Every servo rotor leaves the line slightly out of balance, and this small weight puts it right. Each end of the rotor gets two of them, at whatever angles the balancing machine finds. All are identical. Between them, the two must be able to correct anything from nothing to 10 g mm at their end.

They sit on the flat end faces of the rotor's iron. Measured from the axis, that face is free from the shaft's 10.5 mm collar out to the magnets at 19 mm. The nearest fixed part is 1.5 mm away from the face. The rotor turns at 6,000 rpm, close to strong magnets, and reaches about 100 °C. Four a motor make 48,000 a year.

Two equal weights opposite each other cancel, and they add up more and more as they close together, so one size of piece covers the whole range. It should be heavy for its thickness and must not be magnetic. That points to brass, blanked from 0.46 mm strip.

The piece is a 60 degree sector from radius 10.8 to 18.4 mm, clear of both collar and magnets. It has about 115 mm², weighs 0.453 g and has its centre at 14.3 mm, which makes 6.5 g mm. Two of them edge to edge give 2 x 6.5 x cos 30° = 11.3 g mm, above the 10 asked.

Its broad flat side suits glue. At full speed it pulls outward with only 2.6 N, about 0.02 MPa on the bond. The thin strip leaves 1 mm to the fixed part, and the corners are rounded by 1 mm.

CAD program (OpenSCAD, mm):

```openscad
// Balance tab.

$fn = 180;

TAB_T = 0.46;
TAB_IN = 10.8;
TAB_OUT = 18.4;
TAB_ARC = 60;
CORNER_R = 1;

function polar(r, angle) = [r * cos(angle), r * sin(angle)];

module balance_tab_outline() {
    offset(r = CORNER_R)
        offset(delta = -CORNER_R)
            intersection() {
                difference() {
                    circle(TAB_OUT);
                    circle(TAB_IN);
                }
                polygon([
                    [0, 0],
                    polar(2 * TAB_OUT, -TAB_ARC / 2),
                    polar(2 * TAB_OUT, TAB_ARC / 2)
                ]);
            }
}

linear_extrude(TAB_T)
    balance_tab_outline();
```
